A robot car pushes a ball with a fork built from brick beams, and this bent beam links the car's mounting beam to the finger in front. Put the datum at the hole in the bend. A crossbar is pinned on top there. The mounting beam is pinned below at 8 and 16 mm along one leg, and the finger below at 8 and 16 mm along the other, which turns 53.13 degrees from straight. Pins are 4.8 mm, with 5.9 mm collars that sink 0.75 mm into each beam; layers are 7.8 mm thick. If the finger's tip meets a wall, 25 N acts 11.2 mm to the side of the pin at 8 mm on the mounting leg. Pupils also push 4.8 mm cross axles through such beams. 40,000 a year.

The beam must fit the brick system and survive the wall. It is moulded in ABS, which holds the hole size that the pins need and stands knocks. Section is 7.4 × 7.8 mm, with 4.85 mm holes and 6.2 mm counterbores 0.8 mm deep on both faces for the pin collars and lips.

Each leg is three pitches long. Two round holes per leg and one in the bend take the five pins; the ends have cross holes for axles.

Sideways bending is 25 × 11.2 = 280 N mm at a pin hole, where the section modulus is about 47 mm³. That gives 6 MPa. The finger lies one layer lower, which bends the leg above it up or down with at most 25 × 7.8 = 195 N mm on about 19 mm³, or 10 MPa. ABS bears both.

Pockets 6.5 mm deep enter from both faces on alternate sides. They leave walls of mostly 1 to 1.4 mm, so the beam cools evenly and doesn't sink. The sides lean 0.6 degrees from the middle plane.

The model, in CadQuery:

```python
"""Arm beam."""

import math
import cadquery as cq

RIB_DRAFT = 0.6  # degrees, on ribs, bores and beams
RIB_SLOPE = math.tan(math.radians(RIB_DRAFT))
SIDES = (1, -1)  # upper face, lower face
PITCH, BEAM_W, BEAM_H = 8, 7.4, 7.8
PIN_HOLE, SINK_D, SINK_DEEP = 4.85, 6.2, 0.8  # the hole and counterbore of Technic-type bricks
CROSS_W = 1.9
POCKET_IN, POCKET_OUT, POCKET_WEB, POCKET_DEEP = 0.7, 2.65, 0.55, 6.5
BEND = math.degrees(math.atan2(4, 3))  # the 3-4-5 bend of brick beams
ARM_LEG = 3


def polar(radius, degrees):
    return radius * math.cos(math.radians(degrees)), radius * math.sin(math.radians(degrees))


def place(radius, way, turn):
    return cq.Location(cq.Vector(*polar(radius, way), 0), cq.Vector(0, 0, 1), turn)


legs = [(180, ARM_LEG, -1), (BEND, ARM_LEG, 1)]

holes = {(0, 0)} | {polar(k * PITCH, way) for way, count, _ in legs for k in range(1, count)}
pocket = (  # its flanks follow the counterbores
    cq.Sketch()
    .push([(0, (POCKET_IN + POCKET_OUT) / 2)])
    .rect(PITCH / 2, POCKET_OUT - POCKET_IN)
    .reset()
    .push([(-PITCH / 2, 0), (PITCH / 2, 0)])
    .circle(SINK_D / 2 + POCKET_WEB, mode="s")
    .reset()
)

outline = cq.Sketch()
for way, count, _ in legs:
    outline = outline.push([polar(count * PITCH / 2, way)]).slot(count * PITCH, BEAM_W, angle=way)
inner = cq.selectors.NearestToPointSelector((*polar(BEAM_W / 2, (180 + BEND) / 2), 0))
outline = outline.reset().clean().vertices(inner).fillet(0.6).reset()
beam = cq.Workplane("XY").placeSketch(outline).extrude(BEAM_H / 2, taper=RIB_DRAFT)

cross = (
    cq.Sketch()
    .rect(PIN_HOLE, CROSS_W)  # for a 4.8 brick axle
    .rect(CROSS_W, PIN_HOLE)
    .clean()
    .vertices()
    .fillet(0.45)
    .reset()
)
for way, count, _ in legs:
    beam = beam.cut(
        cq.Workplane("XY")
        .placeSketch(cross.moved(place(count * PITCH, way, way)))
        .extrude(BEAM_H / 2, taper=-RIB_DRAFT)
    )

sink_z = BEAM_H / 2 - SINK_DEEP
bore = (
    cq.Workplane("XZ")
    .polyline([
        (0, 0),
        (PIN_HOLE / 2, 0),
        (PIN_HOLE / 2 + sink_z * RIB_SLOPE, sink_z),
        (SINK_D / 2, sink_z),
        (SINK_D / 2 + SINK_DEEP * RIB_SLOPE, BEAM_H / 2),
        (0, BEAM_H / 2),
    ])
    .close()
    .revolve(360, (0, 0), (0, 1))
)
for x, y in sorted(holes):
    beam = beam.cut(bore.translate((x, y, 0)))
beam = beam.mirror("XY", union=True)

for face in SIDES:  # pockets from both faces, on alternate sides
    for way, count, side in legs:
        for k in range(count):
            spot = place((k + 0.5) * PITCH, way, way + 90 - 90 * face * side * (-1) ** k)
            beam = beam.cut(
                cq.Workplane("XY", origin=(0, 0, face * BEAM_H / 2))
                .placeSketch(pocket.moved(spot))
                .extrude(-face * POCKET_DEEP, taper=RIB_DRAFT)
            )

result = beam
```
